- First gear after the gearbox in a pallet truck's wheel drive, in a greased case.
- Meshes with a 33-tooth gear: module 2, 20°, 22 mm wide, 55 mm between centres. It must turn 1.5 times as fast, with little backlash.
- Gearbox shaft: 20 mm, with a 6 × 6 × 28 mm key. Its shoulder is 14 mm inboard of the mating gear's inner face, and the shaft ends just short of the outer face.
- Between shoulder and gear the shaft passes a 38 mm hole in the case wall.
- A 33 mm washer with an M8 screw clamps from outside.
- Torque: 68 N m at peak, both ways; speed 375 rpm.
- Wanted: 300 a year, for 10,000 hours.

Ratio and centre distance fix 22 teeth of module 2: a 44 mm pitch circle and 48 mm over the tips. The peak tooth force is 68/0.022 = 3.1 kN. Over 22 mm of face, with a form factor of 0.33, the root sees about 213 MPa. I choose 42CrMo4, hobbed, with induction-hardened teeth for wear in both directions.

The 28 mm key is longer than the teeth are wide. A hub of 34 mm diameter and 14 mm length gives it full cover, and also reaches back to the shaft's shoulder, so the end washer clamps the gear solidly. The hub clears the 38 mm hole by 2 mm all round.

The keyway is broached through. It leaves 4.2 mm of wall in the hub and 6.7 mm below the tooth roots. The bore is ground after hardening, so the teeth run true to the shaft.

The part in FreeCAD (millimetres):

```python
"""Drive pinion."""

import math
import FreeCAD as App
import Part
from FreeCAD import Vector

LEAD_IN = 0.5
SIDES = (-1, 1)
MODULE, BACKLASH, GEAR_W = 2, 0.1, 22
PINION_BORE = 20
PINION_HUB = (34, 14)
PINION_TEETH = 22


def block(x0, x1, y0, y1, z0, z1):
    """A box between its faces."""
    return Part.makeBox(x1 - x0, y1 - y0, z1 - z0, Vector(x0, y0, z0))


def turned(*corners):
    """A half section, (radius, z), revolved about z."""
    points = [Vector(r, 0, z) for r, z in corners]
    face = Part.Face(Part.makePolygon(points + points[:1]))
    return face.revolve(Vector(0, 0, 0), Vector(0, 0, 1), 360)


def seat(d, mouth, end):
    """A fitted bore along z, with a lead-in at each open end."""
    r, step = d / 2, math.copysign(LEAD_IN, end - mouth)
    return turned((0, mouth), (r + LEAD_IN, mouth), (r, mouth + step), (r, end - step), (r + LEAD_IN, end), (0, end))


def teeth(count):
    """The outline of an involute spur gear, 20 degrees, with one tooth on +x."""
    pitch, angle = MODULE * count / 2, math.radians(20)
    base, tip, root = pitch * math.cos(angle), pitch + MODULE, pitch - 1.25 * MODULE

    def flank(r, side, turn):
        roll = math.acos(min(base / r, 1))
        a = turn + side * ((math.pi * MODULE / 2 - BACKLASH) / (2 * pitch) + math.tan(angle) - angle - math.tan(roll) + roll)
        return Vector(r * math.cos(a), r * math.sin(a), 0)

    start, edges = max(base, root), []
    for k in range(count):
        turn, after = 2 * math.pi * k / count, 2 * math.pi * (k + 1) / count
        low, high = [
            Part.Arc(*[flank(r, side, turn) for r in (start, (start + tip) / 2, tip)[::-side]]).toShape()
            for side in SIDES
        ]
        if start > root:
            edges.append(Part.makeLine(flank(root, -1, turn), flank(start, -1, turn)))
        edges += [low, Part.makeLine(flank(tip, -1, turn), flank(tip, 1, turn)), high]
        if start > root:
            edges.append(Part.makeLine(flank(start, 1, turn), flank(root, 1, turn)))
        edges.append(Part.makeLine(flank(root, 1, turn), flank(root, -1, after)))
    return Part.Face(Part.Wire(edges))


KEYS = {25: (8, 7, 4), 20: (6, 6, 3.5), 14: (5, 5, 3)}  # DIN 6885 by shaft: width, height, depth in the shaft


def keyway_to(d):
    return d / 2 + KEYS[d][1] - KEYS[d][2] + 0.3


def keyed_bore(d, start, end):
    keyway = block(0, keyway_to(d), -KEYS[d][0] / 2, KEYS[d][0] / 2, start, end)
    return [seat(d, start, end), keyway]


def hub_gear(count, width, bore, hub_d, hub_l):
    gear = teeth(count).extrude(Vector(0, 0, width))
    hub = Part.makeCylinder(hub_d / 2, hub_l, Vector(0, 0, -hub_l))
    gear = gear.fuse(hub).removeSplitter()
    for tool in keyed_bore(bore, -hub_l, width):
        gear = gear.cut(tool)
    return gear.removeSplitter()


result = hub_gear(PINION_TEETH, GEAR_W, PINION_BORE, *PINION_HUB)
Part.show(result)
```
